The screw that holds a robot mower's wheel sits in a round recess of the wheel's face. This cap hides it and keeps most grass out. z counts outward from the wheel's middle plane.

- Recess: floor at z 6, 60.6 mm across there; wheel face at z 17, the tyre's side at z 20.
- The floor is 3 mm thick. It has three slots at 120°, each 9 mm wide and 3.6 mm radially, with the outer edge 24.1 mm from the axis.
- Washer and screw head in the middle: 15 mm across, up to z 10.9.
- Goes on by hand without tools, and stays on in wet grass and when the wheel rubs along an edge.
- Sun and rain.
- The mould may have no side slides.
- 60,000 a year.

Three hooks through the given slots make the cap a snap fit. They hang from the roof on the inside, 7.9 mm wide and about 1.6 mm thick, and their barbs catch under the floor by 0.6 mm.

Going in, each hook bends by that 0.6 mm over a free length of 13 mm. The strain is 1.5 x 1.6 x 0.6 / 13² = 0.9%, which ASA stands; ASA also suits the sun.

A barb is an undercut, and slides are ruled out. So the roof has a window over each barb, through which a tapered pin of the mould reaches down and forms the catching face.

The cap is 59 mm across, 0.8 mm clear of the recess all round, and the hooks centre it. Its skirt stands on the floor at z 6. The top lies at z 18, only 1 mm proud of the wheel's face and 2 mm behind the tyre's side, with a sloped edge that offers little to rub on. The roof's underside at z 16 clears the screw by 5 mm.

The model, in build123d:

```python
"""Hub cap."""

import math
from build123d import *

DRAFT = 1
PIN_DRAFT = 0.6
SHUT_OFF = 3  # lean of the edges along which the halves of a mould shut on each other
CAP_R = 29.5
CAP_FLOOR = 6
CAP_HOOK_R = 24
WHEEL_FACE = 17
CAP_TOP, CAP_BARB = WHEEL_FACE + 1, CAP_FLOOR - 3.1
CUT = Mode.SUBTRACT


def lean(depth, draft=DRAFT):
    return abs(depth) * math.tan(math.radians(draft))


def oblong(width, length, radius, x=0, y=0):
    return [(x + i * width / 2, y + k * length / 2, radius) for i, k in ((1, -1), (1, 1), (-1, 1), (-1, -1))]


def outline(corners, z=0, inset=0):
    """A closed line through corners (x, y, radius), counterclockwise, moved inward by inset."""
    points, arcs = [Vector(x, y, z) for x, y, _ in corners], []
    for k, point in enumerate(points):
        come, go = (point - points[k - 1]).normalized(), (points[(k + 1) % len(points)] - point).normalized()
        turn = math.atan2(come.cross(go).Z, come.dot(go))
        left = Vector(0, 0, 1).cross(come + go).normalized()
        point, radius = point + left * (inset / math.cos(turn / 2)), math.copysign(corners[k][2], turn) - inset
        radius = math.copysign(max(radius * math.copysign(1, turn), 0.3), turn)
        reach = radius * math.tan(turn / 2)
        arcs.append((point - come * reach, point + left * (radius / math.cos(turn / 2) - radius), point + go * reach))
    return Wire([edge for k, arc in enumerate(arcs) for edge in (Edge.make_line(arcs[k - 1][2], arc[0]), Edge.make_three_point_arc(*arc))])


def block(corners, z0, z1, inset=0, draft=DRAFT):
    """A body on that plan, which narrows from z0 toward z1 by its draft."""
    return Solid.make_loft([outline(corners, z0, inset), outline(corners, z1, inset + lean(z1 - z0, draft))], ruled=True)


def rib(a, b, z0, z1, t, draft=PIN_DRAFT):
    """A rib from a to b, t thick at z0, that thins toward z1."""
    frame = Plane(Vector(*a) * 0.5 + Vector(*b) * 0.5, x_dir=Vector(*b) - Vector(*a), z_dir=(0, 0, 1))
    ends = [Pos(0, 0, z) * Wire.make_rect(math.dist(a, b) - 2 * less, t - 2 * less) for z, less in ((z0, 0), (z1, lean(z1 - z0, draft)))]
    return frame * Solid.make_loft(ends, ruled=True)


def turned(profile):
    """A section (radius, z) turned about the z axis."""
    return Solid.revolve(Face(Wire.make_polygon([(r, 0, z) for r, z in profile])), 360, Axis.Z)


def barb_windows():
    """The room over each barb of the hub cap, which tapers down to it."""
    return [block(oblong(2.8, 9.8, 1.1, CAP_HOOK_R + 0.5), CAP_TOP, CAP_BARB, 0, SHUT_OFF).rotate(Axis.Z, 120 * k) for k in range(3)]


top, barb = CAP_TOP, CAP_BARB
hook = Solid.extrude(Face(Wire.make_polygon([(r, -4, z) for r, z in ((CAP_HOOK_R - 1.8, top - 1), (CAP_HOOK_R - 1.5, barb - 2.6), (CAP_HOOK_R - 0.5, barb - 2.6), (CAP_HOOK_R + 0.7, barb - 0.6),
                                                                     (CAP_HOOK_R + 0.7, barb), (CAP_HOOK_R, barb), (CAP_HOOK_R - 0.15, top), (CAP_HOOK_R - 1, top))])), (0, 8, 0))
with BuildPart() as cap:
    add(turned([(0, top), (CAP_R - 2, top), (CAP_R - 0.2, top - 1.5), (CAP_R, CAP_FLOOR), (CAP_R - 1.7, CAP_FLOOR), (CAP_R - 2, top - 2.6), (CAP_R - 2.8, top - 2), (0, top - 2)]))
    add(barb_windows(), mode=CUT)
    add([hook.intersect(rib((15, 0), (30, 0), top, barb - 3, 7.9)).solid().rotate(Axis.Z, 120 * k) for k in range(3)])

result = cap.part
```
